Design one phase winding of a line reactor: eight turns, 530 A continuous at 50 Hz, at most 100 W lost, cooled only by rising air at 40 °C.

Datum is the core limb's centre, with heights from the winding's underside. You wind on a tube 41 mm wide that reaches 49 mm to the front and 39 mm to the rear, with 2 mm corners and a height of 150 mm. Two terminal bars, 36 x 5 mm, connect the ends. The inner bar lies on the tube's rear face and comes out at the top. The outer bar's inner face is 80 mm behind the datum, and it comes out at the bottom. Both run along the winding between 5 and 145 mm.

A lid stands on the top at 150 mm, on a rim and ribs with openings between them that let rising air out. Neighbouring coils limit the width to 80 mm; depth may reach 180 mm. 3,000 a year.

I wind copper foil, because it can join a terminal bar across its whole width. Two foils of 140 x 0.9 mm in hand give 252 mm² and 2.1 A/mm². About 2.8 m loses 76 W when hot, which leaves 24 W for eddy loss. Two thin foils also take the tube's 2 mm corners better than one of 1.8 mm.

With 0.2 mm of paper a turn is 2 mm thick, so eight build 16 mm and the coil is 41 + 32 = 73 mm wide. Edge strips of 5 mm make up the 150 mm height.

At the rear, 80 − 39 − 5 − 16 leaves 20 mm. I make that an air duct, 57 mm wide, after the fourth turn, and put an equal one at the front. The coil is then 170 mm deep and cools from inside as well as outside. Impregnation bonds it solid.

The model, in CadQuery:

```python
"""Coil. The room that foil and paper fill, with two air ducts; paper packs out the turns beside each bar."""

import cadquery as cq

LIMB_W = 36
STACK = 70
PULL_T = 2
FRAME_Y = STACK / 2 + PULL_T
WRAP_T = 0.5
WRAP_W, WRAP_Y = LIMB_W + 2 * WRAP_T, FRAME_Y + WRAP_T
FORMER_T, FORMER_R, FORMER_PLAY = 1.5, 2, 0.5
FORMER_W = WRAP_W + 2 * (FORMER_PLAY + FORMER_T)
COIL_W, COIL_D, COIL_H, COIL_R = 76, 173, 160, 18
TURNS, FOILS, FOIL_W, FOIL_T, PAPER_T = 8, 2, 140, 0.9, 0.2
BUILD = TURNS * (FOILS * FOIL_T + PAPER_T)
MARGIN = 5  # aramid edge strips, as thick as the foils and wound in beside them, make both ends solid
WINDING_H = FOIL_W + 2 * MARGIN
BAND_T = 1.5  # outer wrap of glass banding tape
UNDER_WRAP = (COIL_W - 2 * BAND_T, COIL_D - 2 * BAND_T, COIL_R - BAND_T)
BAR_W, BAR_T = 36, 5  # the thinnest stock bar that carries the current, at 2.9 A/mm2
START_LEG, FINISH_LEG = BAR_T + COIL_H - MARGIN, BAR_T + WINDING_H - MARGIN  # across the whole foil
START_Y = WRAP_Y + FORMER_T
FINISH_Y = COIL_D / 2 - BAND_T - BAR_T  # banded onto the last turn
START_TONGUE, FINISH_TONGUE = 122, 64
START_HOLE, FINISH_HOLE = 21, 17  # ISO 273 fine, for lug bolts M20 and M16
HOLE_FROM_TIP = 18
WEDGE_ROOM = 2 * BAR_T
FORMER_D, FORMER_Y = 2 * START_Y + WEDGE_ROOM, -WEDGE_ROOM / 2
DUCT_W, DUCT_R = FORMER_W + BUILD, COIL_R - BAND_T - BUILD / 2
DUCT_D = FINISH_Y - START_Y - BAR_T - BUILD
DUCT_YS = (BAND_T + (BUILD + DUCT_D - COIL_D) / 2, FINISH_Y - (BUILD + DUCT_D) / 2)


def bent_angle(width, flange, upright, thickness):
    """Heel on the x axis, flange along y, upright along z."""
    part = (
        cq.Workplane("YZ")
        .polyline([
            (0, 0),
            (flange, 0),
            (flange, thickness),
            (thickness, thickness),
            (thickness, upright),
            (0, upright),
        ])
        .close()
        .extrude(width / 2, both=True)
    )
    for corner, radius in (((0, 0, 0), 2 * thickness), ((0, thickness, thickness), thickness)):
        part = part.edges(cq.NearestToPointSelector(corner)).fillet(radius)  # a radius that the brake can bend
    return part


def terminal_bar(tongue, leg, hole):
    return (
        bent_angle(BAR_W, tongue, leg, BAR_T)
        .faces("<Z")
        .workplane(origin=(0, tongue - HOLE_FROM_TIP, 0))
        .hole(hole)
    )


def make_start_bar():
    return terminal_bar(START_TONGUE, START_LEG, START_HOLE)


def make_finish_bar():
    return terminal_bar(FINISH_TONGUE, FINISH_LEG, FINISH_HOLE)


def rounded_block(width, depth, radius, y=0):
    return (
        cq.Workplane("XY", origin=(0, y, 0))
        .box(width, depth, WINDING_H, centered=(True, True, False))
        .edges("|Z")
        .fillet(radius)
    )


START_ON_COIL = (0, START_Y, COIL_H + BAR_T)
FINISH_ON_COIL = (0, FINISH_Y, -BAR_T)

part = rounded_block(*UNDER_WRAP).cut(rounded_block(FORMER_W, FORMER_D, FORMER_R, FORMER_Y))
for y in DUCT_YS:
    part = part.cut(rounded_block(DUCT_W, DUCT_D, DUCT_R, y))
part = part.cut(make_start_bar().rotate((0, 0, 0), (0, 1, 0), 180).translate(START_ON_COIL))
part = part.cut(make_finish_bar().translate(FINISH_ON_COIL))

result = part
```
